This is the arm-side floor of a forearm-worn controller case. Lengths run from the wrist end along the centreline, heights from the plane on which the lid sits.

- Lid: 42 × 64 mm with 4 mm corners and a 1.5 mm wall. It holds the M2 inserts for four screws that come from the arm side, at ±15.3 mm, 9.7 and 58.3 mm along.
- Controller board: 37 × 55 mm and 1 mm thick, its underside 1.2 mm up, clamped by the same screws.
- Two battery trays, 64 mm long, hang on either side, tilted down by 48° about lines 22.5 mm out and 0.4 mm below the plane. Each takes two M2 screws, 6.5 mm from that line, 16 and 48 mm along. A foam pad's pocket stands 1.5 mm proud under each tray, from 11.75 mm off that line outward, 28.75 to 49.25 mm along.
- Battery leads enter through notches in the lid's sides, 4 mm wide and 5.4 mm high, 52.5 mm along; they lie 3.7 mm up, bedded in silicone. A cable outlet's 1.5 mm flange stands inside the lid's wrist-end wall.

It carries the band's 130 g and the strap's pull. Sweat runs down the arm, and nothing may scratch the skin. 200 a year.

The two tilted wings set the process: milled, they would need several set-ups and waste most of a block. I print the base in PA12 with its floor level.

The floor is 2.8 mm thick with its arm-side edges rounded to 1 mm. Wings 3.2 mm thick and 44 mm long carry the trays, and have 3 mm holes for melted-in M2 inserts. They are 11.5 mm wide: at 12 mm they would run 0.25 mm into the pad pockets under the trays, which then couldn't lie flat. Their arm-side edges and outer corners would scratch the skin if left sharp, so these are rounded to 1 mm too.

Four posts lift the board by 1.2 mm. The screw holes are 2.6 mm, wide for M2, because the inserts in a printed lid scatter. The countersinks are 5.3 mm across and let the heads lie 0.4 mm deep. The holes let a screw sit 0.3 mm off centre, and its head then rises by 0.3 mm in the 90° cone: it still lies 0.1 mm under the surface, where one sunk by only 0.2 mm would stand 0.1 mm proud toward the arm.

Against sweat, a lip 1 mm high runs round inside the lid's wall with 0.2 mm of play; at the wrist end it stands 1.7 mm back, for the outlet's flange. At each lead notch a tongue rises 2.4 mm and shuts the notch under the leads.

CAD program (build123d, mm):

```python
"""Band base.

z points away from the arm, and z = 0 lies 1.6 mm below the plane on which the lid sits.
y points toward the hand from the wrist end at y = 0, so a place 16 mm along is at y = -16.
"""

from build123d import *

M2_SINK = 4.5
PRINT_PLAY = 0.2
CASE_WIDTH = 42
CASE_LENGTH = 64
CASE_R = 4
CASE_UNDER = -1.2
CASE_FLOOR = 1.6
CASE_WALL = 1.5
CONTROLLER_Y = -34
CONTROLLER_Z = 2.8
CASE_SCREW = (15.3, 24.3)
CASE_HOLE = 2.6
CASE_SINK = 0.4  # how deep a centred head lies; one that sits 0.3 off centre rises by 0.3
CASE_LIP, LEAD_NOTCH, LEAD_NOTCH_Z = 1, 4, 5
CRADLE_TILT = 48
CRADLE_HINGE = (22.5, 1.2)
WING, WING_SCREWS = (11.5, 44, 3.2), [(6.5, -16), (6.5, -48)]  # the pad pockets under the trays begin at 11.75
BATTERY_LEAD_Y = -52.5
UP, DOWN = (Align.CENTER, Align.CENTER, Align.MIN), Rot(180, 0, 0)
SIDES = (-1, 1)  # on the band: thumb side, outer side


def wing(side):
    return Pos(side * CRADLE_HINGE[0], 0, CRADLE_HINGE[1]) * Rot(0, side * CRADLE_TILT, 0)


def point(place, *at):
    return tuple((place * Pos(*at)).position)


def rod(d, start, along, length):
    return Solid.make_cylinder(d / 2, length, Plane(start, z_dir=along))


def post(d, z0, z1, x=0, y=0):
    return rod(d, (x, y, z0), (0, 0, 1), z1 - z0)


CONTROLLER_HOLES = [(side * CASE_SCREW[0], end * CASE_SCREW[1]) for side in (-1, 1) for end in (-1, 1)]
CASE_SCREWS = [(x, CONTROLLER_Y + y) for x, y in CONTROLLER_HOLES]

with BuildPart() as base:
    with BuildSketch(Plane.XY.offset(CASE_UNDER)):
        with Locations((0, -CASE_LENGTH / 2)):
            RectangleRounded(CASE_WIDTH, CASE_LENGTH, CASE_R)
    extrude(amount=CASE_FLOOR - CASE_UNDER)
    fillet(base.edges().group_by(Axis.Z)[0], 1)
    add([post(5, 0, CONTROLLER_Z, *at) for at in CASE_SCREWS])
    inset = CASE_WALL + PRINT_PLAY
    with BuildSketch(Plane.XY.offset(CASE_FLOOR)):  # a lip inside the cover's wall turns sweat back
        with Locations((0, -(CASE_LENGTH + CASE_WALL) / 2)):
            RectangleRounded(CASE_WIDTH - 2 * inset, CASE_LENGTH - CASE_WALL - 2 * inset, CASE_R - inset)
        offset(amount=-CASE_LIP, mode=Mode.SUBTRACT)
    extrude(amount=CASE_LIP)
    with Locations([(side * (CASE_WIDTH / 2 - CASE_LIP - PRINT_PLAY), BATTERY_LEAD_Y, CASE_FLOOR) for side in SIDES]):  # tongues shut the cover's notches under the leads
        Box(2 * CASE_LIP, LEAD_NOTCH - 2 * PRINT_PLAY, LEAD_NOTCH_Z - CASE_LIP - CASE_FLOOR, align=UP)
    for side in (-1, 1):
        root = (side * (CASE_WIDTH / 2 - 4), CASE_UNDER + 0.6)  # inside the floor, where the rounding runs out
        with BuildPart(mode=Mode.PRIVATE) as plate:
            with BuildSketch(Plane.XZ.offset(CASE_LENGTH / 2)):
                corners = [point(wing(side), side * x, 0, z)[::2] for x, z in ((0, 0), (WING[0], 0), (WING[0], -WING[2]), (2, -WING[2]))]
                Polygon(*[*corners, root, (side * (CASE_WIDTH / 2 - 2.5), CRADLE_HINGE[1])][::-side], align=None)
            extrude(amount=WING[1] / 2, both=True)
            # A point on each edge that the skin can touch: the long outer one, and those round both ends
            rim = [*corners[1:], root]
            spots = [(corners[2][0], -CASE_LENGTH / 2, corners[2][1])]
            spots += [((a[0] + b[0]) / 2, (end * WING[1] - CASE_LENGTH) / 2, (a[1] + b[1]) / 2) for a, b in zip(rim, rim[1:]) for end in (-1, 1)]
            fillet([plate.edges().sort_by_distance(spot)[0] for spot in spots], 1)
        add(plate.part)
        add([wing(side) * post(3, -WING[2], 0, side * x, y) for x, y in WING_SCREWS], mode=Mode.SUBTRACT)
    with Locations([Pos(*at, CASE_UNDER) * DOWN for at in CASE_SCREWS]):
        CounterSinkHole(CASE_HOLE / 2, M2_SINK / 2 + CASE_SINK, 5, 90)

result = base.part
```
